This is the floor and side walls of a power-supply case, 86.4 mm wide, 38.5 high and 222.5 long, which slides into a close metal bay and is pulled out with 150 N through its end panel. From the leading left bottom corner (x back, y right, z up), a board lies at z 7 on posts at x/y 8/5.3, 7.5/61, 97.5/6, 95.5/80.7, 164.3/22.5 and 160/79.5 and runs out over the leading end; an earth post stands at 187/35.6, a mains socket needs the corner behind x 190.5 and left of y 30.5, and a fan at y 40.5-80.5 behind x 165.7 rises through the lid. The lid's underside is at z 37.7, with screws at x/y 141/4.5 and 176.5/4.5 and, through the walls, at x/z 4.5/30.3 and 83.7/33.5 (both) and 159/33.5 (right); the panel is riveted at x/z 186/6.3 and 186/32 (left), 218/6.3 and 218/32 (right) and x/y 218/36.2, a latch spring at x/z 127/17.5 and 142/20.5, its hooks passing the left wall at x 174.5-183, z 11.7 and 26.3; 100,000 a year.

One channel bent from 0.8 mm galvanised steel gives floor and walls without a joint, and 100,000 a year pays for a progressive die. Bends have an inside radius of 0.8 mm and relief slots at their ends.

The left wall carries four tabs turned in under the lid. Two of them have drawn collars tapped M3, because 0.8 mm alone holds under two threads. The right wall's top is turned in beside the fan, level with the lid, to close the strip the fan leaves open.

The floor turns up 4.5 mm at the leading end, which stiffens that edge and stays 2.5 mm below the board. The corner for the mains socket is cut away. Two windows, 9.5 × 2.6 mm, pass the latch hooks.

The screw, rivet and post holes in floor and walls are countersunk from outside, so nothing catches in the bay. The screw cones are 120° and only 0.6 mm deep, to stay within the sheet.

The model, in CadQuery:

```python
"""Base."""

import cadquery as cq

T = 0.8  # galvanised sheet, and the inside radius of its bends
W, H = 86.4, 38.5  # mates with the server maker's own bay, whose roof clears the fan and meets the earthing clips
SHORT, LONG, STEP = 190.5, 222.5, 30.5  # inlet face, fan face, and the wall between them
MID, ROOF, WALL = T / 2, H - T, 37.2  # middle of the sheet, underside of the cover, top of the side walls
RELIEF, RELIEF_DEEP = 1, 3 * T  # slots at the ends of bends
WALL_TABS = [(34, 51, 5), (137, 145, 8.5), (154, 162, 4.5), (168.5, 180.5, 8.5)]  # from, to, reach under the cover
COVER_SCREWS = [(141, 4.5), (176.5, 4.5), (218, 36.2)]
GRILLE_SCREW, TAB_SCREW = (4.5, 30.3), (83.7, 33.5)  # x, z
LIP_H = 4.5
SKIRT_SCREWS = [TAB_SCREW, (159, TAB_SCREW[1])]  # in the far wall
SCREW_SINK, RIVET_SINK = (3.2, 5.2, 120), (2.6, 3.7, 90)  # hole, rim, cone
COLLAR_H = 1  # drawn collars, tapped M3
EAR_RIVETS = [(SHORT - 4.5, z) for z in (6.3, 32)]
FAR_RIVETS, FLOOR_RIVET = [(LONG - 4.5, z) for x, z in EAR_RIVETS], COVER_SCREWS[2]
WINDOW_X, WINDOW_Y = 165, (40.2, 81.1)  # the cover is open over the fan
LEAF_W = 15.6
LEAF_Z = 19
LEAF_RIVETS = [(127, LEAF_Z - 1.5), (142, LEAF_Z + 1.5)]
HOOK_X = (174.5, 183)
MOUNTS, EARTH_AT = [(8, 5.3), (7.5, 61), (97.5, 6), (95.5, 80.7), (164.3, 22.5), (160, 79.5)], (187, 35.6)
STANDOFF_SINK, EARTH_SINK = (4.2, 5, 90), (5.4, 6.2, 90)  # their spigots are flared into these
FLOOR_HOLES = [(MOUNTS, STANDOFF_SINK), ([EARTH_AT], EARTH_SINK), ([FLOOR_RIVET], RIVET_SINK)]

NEAR_SIDE = cq.Plane((0, 0, 0), (1, 0, 0), (0, -1, 0))  # x and z
FAR_SIDE = cq.Plane((0, W, 0), (1, 0, 0), (0, 1, 0))  # x and -z
UNDERSIDE = cq.Plane((0, 0, 0), (1, 0, 0), (0, 0, -1))  # x and -y


def block(x, y, z, r=0, along="Z"):
    """A box between these coordinates, its edges along one axis rounded."""
    body = cq.Workplane("XY").box(x[1] - x[0], y[1] - y[0], z[1] - z[0], centered=False)
    if r:
        body = body.edges("|" + along).fillet(r)
    return body.translate((x[0], y[0], z[0]))


def bent(workplane, corner, end, width):
    """Sheet with one bend: the outside corner, how far its two legs reach, and its width along the normal."""
    (u, v), (u1, v1) = corner, end
    a = T if u1 > u else -T
    b = T if v1 > v else -T
    return (
        workplane.moveTo(u, v1)
        .lineTo(u, v + 2 * b)
        .tangentArcPoint((u + 2 * a, v), relative=False)
        .lineTo(u1, v)
        .lineTo(u1, v + b)
        .lineTo(u + 2 * a, v + b)
        .tangentArcPoint((u + a, v + 2 * b), relative=False)
        .lineTo(u + a, v1)
        .close()
        .extrude(width)
    )


def countersink(body, plane, points, hole, rim, cone):
    return body.copyWorkplane(cq.Workplane(plane)).pushPoints(points).cskHole(hole, rim, cone, depth=T)


def flipped(points):
    return [(u, -v) for u, v in points]


low = ROOF - RELIEF_DEEP

# floor and side walls
inside = (
    cq.Workplane("XY")
    .box(LONG, W - 2 * T, WALL, centered=False)
    .edges("|X and <Z")
    .fillet(T)
    .translate((0, T, T))
)
base = (
    cq.Workplane("XY")
    .box(LONG, W, WALL, centered=False)
    .edges("|X and <Z")
    .fillet(2 * T)
    .cut(inside)
    .cut(block((SHORT, LONG + 2), (-2, STEP), (0, H), T))
    .cut(block((-2, RELIEF_DEEP), (2 * T, W - 2 * T), (0, H), MID))
)

# lip at the leading end
base = base.union(bent(cq.Workplane("XZ", origin=(0, W - 3, 0)), (0, 0), (3, LIP_H), W - 6))

# near wall: reliefs, hook slots and tabs
for x0, x1, _ in WALL_TABS:
    base = base.cut(block((x0 - RELIEF, x1 + RELIEF), (0, T), (low, H), MID, "Y"))
base = base.cut(block((WALL_TABS[2][1], WALL_TABS[3][0]), (0, T), (low, H)))
for s in (-1, 1):
    z = LEAF_Z + s * (LEAF_W / 2 - 0.8)
    base = base.cut(block((HOOK_X[0] - 0.5, HOOK_X[1] + 0.5), (0, T), (z - 1.3, z + 1.3), MID, "Y"))
for x0, x1, reach in WALL_TABS:
    base = base.union(bent(cq.Workplane("YZ", origin=(x0, 0, 0)), (0, ROOF), (reach, low - 1), x1 - x0))

# far wall: lip beside the window
base = base.cut(block((WINDOW_X - MID, LONG + 2), (W - T, W), (H - RELIEF_DEEP, H), MID, "Y"))
lip_x = WINDOW_X + RELIEF - MID
base = base.union(bent(cq.Workplane("YZ", origin=(lip_x, 0, 0)), (W, H), (WINDOW_Y[1], low), LONG - lip_x))

# collars tapped M3, under the tabs
collars = cq.Workplane("XY", origin=(0, 0, ROOF - T - COLLAR_H)).pushPoints(COVER_SCREWS[:2])
base = base.union(collars.circle((3 + T) / 2).extrude(COLLAR_H))
base = base.cut(collars.circle(1.5).extrude(2 * COLLAR_H))

base = countersink(base, NEAR_SIDE, [GRILLE_SCREW, TAB_SCREW], *SCREW_SINK)
base = countersink(base, NEAR_SIDE, LEAF_RIVETS + EAR_RIVETS, *RIVET_SINK)
base = countersink(base, FAR_SIDE, flipped([GRILLE_SCREW, *SKIRT_SCREWS]), *SCREW_SINK)
base = countersink(base, FAR_SIDE, flipped(FAR_RIVETS), *RIVET_SINK)
for points, sink in FLOOR_HOLES:
    base = countersink(base, UNDERSIDE, flipped(points), *sink)

result = base
```
